Nine coils have to be joined into three phases and led out through the motor's wall to a socket. Datum is the axis, with x along the first tooth, toward the lead side. Each tooth, every 40°, offers two wire ends 0.5 mm thick, 8.6 mm out and 1.2 mm to either side of its middle. Pegs of 0.7 mm stand 0.8 mm high at radius 10.05 mm, at 80°, 200° and 320°. The bore round the part is 22 mm, and the rotor inside is 11.4 mm. The wall's outer face is at x = 12.5, with a notch 4.4 mm wide centred on y = 4.7 and open to the rear. The socket measures 3.4 x 6 mm; its three 0.5 mm pins, 1.5 mm apart along y, centre on (14.8, 4.2). A cover closes the space at x = 17.5. Current is 0.9 A rms rated, 2.7 A rms peak. 1,500 a year.

A printed circuit board does the joining and the leading out in one piece, with no loose wire near the rotor. It is FR4, 1.2 mm thick, so the 0.8 mm pegs stay below its far face.

The ring is 21.7 mm outside and 12.4 mm inside, clear of bore and rotor. Eighteen 0.7 mm holes take the wire ends. Three 1 mm slots, open at the rim, fit over the pegs and set the angle.

A tongue 3.8 mm wide passes the notch with 0.3 mm on each side. Outside the wall it widens to a head 7 mm wide, from x = 12.9 to 16.6, which carries the socket on three 0.75 mm holes. The head is centred on the socket, 0.5 mm off the tongue's middle. It starts 0.4 mm beyond the wall and ends 0.9 mm short of the cover.

CAD program (FreeCAD, mm):

```python
"""Connection ring. Board that puts each phase's three coils in series, forms the star, and leads the phases out of the housing to their socket."""

import math
import FreeCAD as App
import Part
from FreeCAD import Vector

TEETH = 9
PEG_CIRCLE_R = 10.05
PEG_ANGLE = 80
TAIL = (8.6, 1.2)
RING_OD, RING_ID, RING_T, TAIL_HOLE_D, PEG_SLOT_W = 21.7, 12.4, 1.2, 0.7, 1
NOTCH_X = 4.7
TONGUE_W, HEAD_W, HEAD_US = 3.8, 7, (12.9, 16.6)  # the ring's tongue, and its head outside the housing
HEAD_X = 4.2  # the middle of head and socket
RING_SOCKET_U = 14.8
RING_PITCH = 1.5
RING_PIN_HOLE_D = 0.75


def turned(x, y, degrees):
    """A point turned about the axis."""
    c, s = math.cos(math.radians(degrees)), math.sin(math.radians(degrees))
    return x * c - y * s, x * s + y * c


def rounded_outline(corners):
    """The edges of an open outline from (x, y) ends and (x, y, radius) corners between them."""
    points = [Vector(c[0], c[1], 0) for c in corners]
    edges, start = [], points[0]
    for i in range(1, len(corners) - 1):
        corner, r = points[i], corners[i][2]
        back = (points[i - 1] - corner).normalize()
        ahead = (points[i + 1] - corner).normalize()
        half_angle = back.getAngle(ahead) / 2
        setback = r / math.tan(half_angle)
        arc_start, arc_end = corner + back * setback, corner + ahead * setback
        arc_middle = corner + (back + ahead).normalize() * (r / math.sin(half_angle) - r)
        edges.append(Part.LineSegment(start, arc_start).toShape())
        edges.append(Part.Arc(arc_start, arc_middle, arc_end).toShape())
        start = arc_end
    edges.append(Part.LineSegment(start, points[-1]).toShape())
    return edges


TAIL_SPOTS = [[turned(TAIL[0], side * TAIL[1], 360 / TEETH * k) for side in (-1, 1)] for k in range(TEETH)]  # start and end of each coil
LEAD_SPOTS = [(RING_SOCKET_U, HEAD_X + RING_PITCH * k) for k in (-1, 0, 1)]  # U, V, W


def tongue_corners():
    """The ring's tongue from rim to rim, counter-clockwise."""
    (neck, end), r = HEAD_US, PEG_SLOT_W / 2
    half = [(neck, NOTCH_X, TONGUE_W / 2), (neck, HEAD_X, HEAD_W / 2), (end, HEAD_X, HEAD_W / 2)]
    rim = [(math.sqrt(RING_OD ** 2 / 4 - y ** 2), y) for y in (NOTCH_X - TONGUE_W / 2, NOTCH_X + TONGUE_W / 2)]
    return [rim[0], *[(u, middle - v, r) for u, middle, v in half], *[(u, middle + v, r) for u, middle, v in reversed(half)], rim[1]]


def peg_slot():
    """A peg's slot on the x axis, open past the rim."""
    r, outer = PEG_SLOT_W / 2, PEG_CIRCLE_R + 2
    a, b = Vector(PEG_CIRCLE_R, r, 0), Vector(PEG_CIRCLE_R, -r, 0)
    end = Part.Arc(a, Vector(PEG_CIRCLE_R - r, 0, 0), b).toShape()
    sides = Part.makePolygon([b, Vector(outer, -r, 0), Vector(outer, r, 0), a])
    return Part.Face(Part.Wire([end, *sides.Edges])).extrude(Vector(0, 0, RING_T))


corners = tongue_corners()
rim = Part.Arc(Vector(*corners[-1], 0), Vector(-RING_OD / 2, 0, 0), Vector(*corners[0], 0)).toShape()
ring = Part.Face(Part.Wire([*rounded_outline(corners), rim])).extrude(Vector(0, 0, RING_T))

cuts = [Part.makeCylinder(RING_ID / 2, RING_T)]
cuts += [peg_slot().rotated(Vector(0, 0, 0), Vector(0, 0, 1), PEG_ANGLE + 120 * k) for k in range(3)]
cuts += [Part.makeCylinder(TAIL_HOLE_D / 2, RING_T, Vector(x, y, 0)) for pair in TAIL_SPOTS for x, y in pair]
cuts += [Part.makeCylinder(RING_PIN_HOLE_D / 2, RING_T, Vector(x, y, 0)) for x, y in LEAD_SPOTS]

result = ring.cut(cuts)
Part.show(result)
```
